Two knives of a mower are driven by a crank with two opposed throws of 10 mm. Each throw is a separate piece on the shaft; design it so that the same one serves both. That makes 80 a year.

The shaft is 20 mm with a 6 x 6 x 20 mm key for each throw. Measure from the plane midway between the throws, where the two pieces touch. The connecting rod's ball bearing, 50 x 80 x 16, must sit from 4.5 to 20.5 mm. Its inner ring is nearly 60 mm across at the shoulder. A lip of the rod, 74 mm in bore, lies on the inner side of the bearing. A flywheel's boss, 38 mm across and centred on the shaft, is bolted against the outer end.

It runs at 1,200 rpm with about 3.4 kN from the rod and up to 55 N m from the motor.

The piece is a short stepped disc with its bore 10 mm off centre. A shoulder of 56 mm, 4.5 mm long, holds the bearing's inner ring at its distance and passes freely through the rod's lip. The seat beside it is 50.01 mm, for a light press fit, and 16 mm long. It ends flush with the ring, so the flywheel's boss clamps the piece and, on the thin side, the ring.

On the thin side 5 mm of wall remain round the bore. The keyway is therefore cut toward the thick side, where 22 mm are left beyond it.

At 55 N m the key pushes with 5.5 kN on about 14 x 2.5 mm, or 157 MPa, which suits C45 without hardening.

Turned round on its seat and then reamed off centre, the piece needs no crank forging. The keyway is broached right through, and the finish is oil, since paint would spoil the fits. Turned end for end, it serves as the opposite throw.

CAD program (OpenSCAD, mm):

```openscad
// Eccentric.

$fn = 192;

PRESS = 0.005;
THROW = 10;
ROD_GAP = 2;
BIG_END_W = 16;
ROD_SHOULDER = 2.5;

ECCENTRIC_L = ROD_GAP + ROD_SHOULDER + BIG_END_W;

eps = 0.01;

module keyed_bore(d, z0, z1, width = 6, depth = 2.8) {
    translate([0, 0, z0 - eps])
        linear_extrude(z1 - z0 + 2 * eps) {
            circle(d = d + 0.04);
            translate([0, -width / 2 - 0.01])
                square([d / 2 + depth, width + 0.02]);
        }
}

module eccentric() {
    difference() {
        translate([THROW, 0, 0]) {
            cylinder(d = 56, h = ECCENTRIC_L - BIG_END_W);
            cylinder(d = 50 + 2 * PRESS, h = ECCENTRIC_L);
        }
        keyed_bore(20, 0, ECCENTRIC_L);
    }
}

eccentric();
```
